- Top shelf of an instrument stack on a drone; it carries the flight controller's box. 20 a year.
- Datum: centre of the stack.
- Below: four posts with M4 threads at (±78, ±45), screwed from above.
- Above: a plastic box, 108 × 108 mm, centred. Four 3.5 mm tapping screws enter it from below at (±47, ±47).
- A cable loom rises through a rubber grommet in a 20 mm hole at (−7, 0).
- Other leads climb past both ends, at least 110 mm out along x.
- Beside it: the emergency stop button of the shelf below, pressed from above. Its 30 mm head is centred at (64, −74), and its top lies 6 mm under this shelf.
- Off both ends: a hex key comes down at (±93, 0) to screws of the lid under the stack.
- Load: box, board and aerials, under 1 kg, at up to 2 g. The stack stands on rubber mounts.
- Rain.

This is a flat plate whose outline has to reach its screws, and to leave the stop button and the keys' ways open. I make it 176 × 112 mm. That leaves about 8 mm of metal beyond the post holes, 2 mm beyond the box on its long sides, and at least 22 mm to the leads at each end. The long edge stays 3 mm short of the button's head, and the ends 5 mm short of the keys' axes, so the plate mustn't grow.

The posts stand outside the box, so their screws can be undone with the box in place. The whole top of the stack then lifts off as one unit. The box's own screws come from below through 3.9 mm holes, so they don't pierce the box where rain could enter.

5052 sheet of 3 mm is ample for under 1 kg and resists weather; it is anodised as well. Post holes are 4.5 mm, which takes up the posts' scatter. One laser cut makes it all, with 10 mm corners.

The model, in CadQuery:

```python
"""Top deck."""

import cadquery as cq

CLEARANCE = {3: 3.4, 4: 4.5, 5: 5.5, 6: 6.6, 8: 9}
STACK_POSTS = [(x, y) for x in (-78, 78) for y in (-45, 45)]
DECK_T = 3
TOP_DECK = (176, 112, 10)
DECK_HOLE = 20
DECK_HOLE_AT = (-7, 0)
AVIONICS_BOSS = 47

AVIONICS_CORNERS = [(x, y) for x in (-AVIONICS_BOSS, AVIONICS_BOSS) for y in (-AVIONICS_BOSS, AVIONICS_BOSS)]


def deck(size, *drillings):
    length, width, radius = size
    plate = (
        cq.Workplane("XY")
        .rect(length, width)
        .extrude(DECK_T)
        .edges("|Z")
        .fillet(radius)
    )
    for places, diameter in (
        (STACK_POSTS, CLEARANCE[4]),
        ([DECK_HOLE_AT], DECK_HOLE),
        *drillings,
    ):
        plate = plate.cut(
            cq.Workplane("XY").pushPoints(places).circle(diameter / 2).extrude(DECK_T)
        )
    return plate


result = deck(TOP_DECK, (AVIONICS_CORNERS, 3.9))
```
